This is the base plate of a small two-wheel robot car. Everything hangs from it or stands on it.

Datum: x rearward from the wheel axle, y to the right from the centreline, in mm. M3 screws pass at:
- motor blocks, 15 mm long in x: (16.6 and 24.6, ±26.1)
- sensor head: (-78 and -48, ±10.5)
- upper deck: (-5, 0) and (104, ±40.5)
- caster: (92 and 122, ±11.5)
- driver board: (35, 22) and (84, ±22)

A 3 mm screwdriver must reach a screw above (-67.5, 0). Two 1.1 mm leads pass at each of (54.5, ±32), and the buyer's own leads, with plugs up to 16 mm across, near (-25, 0).

The wheels' inner faces lie at y = ±51.3, and at plate height the wheels fill x = ±30.2. Each pushes up with 3.2 N at y = ±64.3. Buyers want a dozen spare M3 points. Used indoors, sent by parcel; 20,000 a year.

All the interfaces are holes in one plane, so a flat sheet does the job. I cut it by laser from 3 mm cast acrylic, which needs no tool and lets the hole pattern change.

The wheel load acts 38 mm outside its block: 3.2 x 38.2 = 122 N mm. On a strip as wide as the block less two holes, that is 122 / (8.2 x 3² / 6) = 10 MPa, which acrylic carries.

Beside the wheels the plate is 95 mm wide, 3.8 mm clear of each. Ahead of them it widens into wings, which meet an obstacle at plate height before most of each tyre does. Acrylic cracks from sharp inner corners, so the wing roots have 10 mm radii.

M3 holes are 3.4 mm, so a screw doesn't wedge in the sheet. The lead holes match them. The screwdriver gets 4 mm and the plugs 18 mm. Thirty spare M3 holes and two of 4 mm are left for the buyer.

The part in FreeCAD (millimetres):

```python
"""Chassis plate."""

import FreeCAD as App
import Part
from FreeCAD import Vector

M3_CLEAR = 3.4
GEARBOX_Y = 38.0
CASE_HALF = 9.4
BOLT_X = 20.6
BLOCK_T = 5.0
BLOCK_SCREWS = 8.0
BLOCK_Y = GEARBOX_Y - CASE_HALF - BLOCK_T / 2
SHEET = 3.0
PLATE_W = 95.0
PLATE_REAR = 130.0
PLATE_CORNER = 10.0
NOSE_X, NOSE_BLEND, WING_TIP, WING_ROOT = -83.5, (-62.0, 57.0), (-40.5, 68.0), -34.0
CABLE_HOLE_X, CABLE_HOLE_D = -25.0, 18.0
DECK_POSTS = [(-5.0, 0.0), (104.0, 40.5), (104.0, -40.5)]
SPARE_PAIRS = [(-72, 8), (-56, 43), (-42.5, 43), (-31.5, 32), (-9.5, 40), (6, 40), (49, 8.5), (87.5, 40.5), (94.5, 36.5), (94, 26.5), (102, 26.5)]
SPARE_SINGLES = [(11.5, 0), (18, 0), (62.5, 0), (76.5, 0), (83, 0), (92.5, 0), (5.5, -20), (52, -21.5)]
LEAD_HOLES = [(54.5, side * 32.0) for side in (-1, 1)]  # for the motor leads
SPARE_WIDE, WIDE_D = (114.0, 19.0), 4.0
CASTER_X = 107.0
CASTER_HOLES = (30.0, 23.0)
PAN_X = -67.5
BASE_X = -63.0
BASE_HOLES = (30.0, 21.0)
DRIVER_X = 59.5
DRIVER_HOLES = (49.0, 44.0)


def corners(size, x=0.0):
    """The four holes of a rectangular pattern about (x, 0)."""
    return [(x + i * size[0] / 2, j * size[1] / 2) for i in (-1, 1) for j in (-1, 1)]


def drills(points, diameter):
    """Cylinders through the sheet at the given points."""
    return [Part.makeCylinder(diameter / 2, SHEET, Vector(x, y, 0)) for x, y in points]


BLOCK_HOLES = corners((BLOCK_SCREWS, 2 * BLOCK_Y), BOLT_X)
HEAD_POSTS = corners(BASE_HOLES, BASE_X)
CASTER_POSTS = corners(CASTER_HOLES, CASTER_X)
DRIVER_SCREWS = corners(DRIVER_HOLES, DRIVER_X)[1:]  # the front left hole stays empty

nose = Part.Arc(Vector(NOSE_BLEND[0], -NOSE_BLEND[1], 0), Vector(NOSE_X, 0, 0), Vector(*NOSE_BLEND, 0)).toShape()
wings = []
for side in (1, -1):
    blend = Vector(NOSE_BLEND[0], side * NOSE_BLEND[1], 0)
    tip = Vector(WING_TIP[0], side * WING_TIP[1], 0)
    root = Vector(WING_ROOT, side * PLATE_W / 2, 0)
    rear = Vector(PLATE_REAR, side * PLATE_W / 2, 0)
    # The wing arc leaves the nose tangentially, so its centre is on the nose's radius
    inward = (nose.Curve.Center - blend).normalize()
    chord = tip - blend
    radius = chord.dot(chord) / (2 * chord.dot(inward))
    center = blend + inward * radius
    middle = center + ((blend + tip) * 0.5 - center).normalize() * radius
    wings.append([
        Part.Arc(blend, middle, tip).toShape(),
        Part.LineSegment(tip, root).toShape(),
        Part.LineSegment(root, rear).toShape(),
    ])
back = Part.LineSegment(Vector(PLATE_REAR, PLATE_W / 2, 0), Vector(PLATE_REAR, -PLATE_W / 2, 0)).toShape()
outline = Part.Wire([nose] + wings[0] + [back] + wings[1][::-1])
plate = Part.Face(outline).extrude(Vector(0, 0, SHEET))

for x, radius in ((PLATE_REAR, PLATE_CORNER), (WING_ROOT, PLATE_CORNER), (WING_TIP[0], 2.5)):
    # Only the upright edges have their centre at half the sheet's thickness
    upright = [e for e in plate.Edges
               if abs(e.CenterOfMass.z - SHEET / 2) < 0.01 and abs(e.CenterOfMass.x - x) < 0.1]
    plate = plate.makeFillet(radius, upright)

holes = drills([(CABLE_HOLE_X, 0)], CABLE_HOLE_D)
spare = SPARE_SINGLES + [(x, side * y) for x, y in SPARE_PAIRS for side in (-1, 1)]
holes += drills(spare + LEAD_HOLES + BLOCK_HOLES + HEAD_POSTS + DECK_POSTS + CASTER_POSTS + DRIVER_SCREWS, M3_CLEAR)
holes += drills([SPARE_WIDE, (SPARE_WIDE[0], -SPARE_WIDE[1])], WIDE_D)
# A screwdriver reaches the screw above the plate through this hole
holes += drills([(PAN_X, 0)], WIDE_D)
plate = plate.cut(holes)

result = plate
Part.show(result)
```
